- Keeps two aluminium end pieces apart inside a lidar's glass tube, so that the glass bears no pull.
- The end faces are 47 mm apart.
- One M5 screw passes through each pillar and draws the ends together. Three stand on a circle of 90 mm.
- The lidar body inside is 70 in diameter; the glass has a bore of 110.
- Load: a test pressure of 12 bar acts on the end piece over the bore of the glass. The screws are tightened to match it, and the pillars bear that force.
- Each may hide at most 12° of the lidar's view from the centre.
- Dry, closed room.
- 180 a year.

View and strength pull against each other here. At 45 mm from the centre, a pillar of 9 mm hides 2 × asin(4.5/45) = 11.5°, inside the limit, and stands 5.5 mm clear of both lidar and glass.

The pressure gives π/4 × 110² × 1.2 = 11.4 kN, or 3.8 kN a pillar. A torque wrench leaves about ±25 % in the pull of a screw: to be sure of 3.8 kN it is set for 5.1, and a screw may reach 6.3. With a bore of 5.5 for the M5 screw, the tube has 39.9 mm² and then bears 158 N/mm². The 0.5 mm chamfers reduce the end faces to 26.5 mm², and there it is about 240, not far below the yield of 6061-T6 at about 276. So the tightening torque must be controlled.

A pillar of 8 mm would hide only 10°, but with the same chamfers its end faces would have 14.7 mm². They would bear 258 N/mm² at 3.8 kN, but 430 at 6.3, and yield.

The piece is aluminium tube, faced on a lathe to 47 mm. All three need the same length, or the end piece would sit askew on the glass.

The part in CadQuery (millimetres):

```python
"""Lidar pillar. A tie draws the cap down on it from inside, so that neither glass nor cement bears the pull"""

import cadquery as cq

CLEAR = {3: 3.4, 4: 4.5, 5: 5.5, 6: 6.6, 8: 9, 10: 11, 12: 13.5}  # ISO 273 medium
EDGE = 0.5
CEMENT_L = 12
GLASS_TUBE_L = 71
LIDAR_PILLAR_D = 9  # at 8 the end faces would yield under the most that a torque wrench may leave in a tie
LIDAR_PILLAR_L = GLASS_TUBE_L - 2 * CEMENT_L

d = LIDAR_PILLAR_D
length = LIDAR_PILLAR_L

result = (
    cq.Workplane("XY")
    .circle(d / 2)
    .extrude(length)
    .faces("<Z or >Z")
    .edges()
    .chamfer(EDGE)
    .cut(cq.Workplane("XY").circle(CLEAR[5] / 2).extrude(length))
)
```
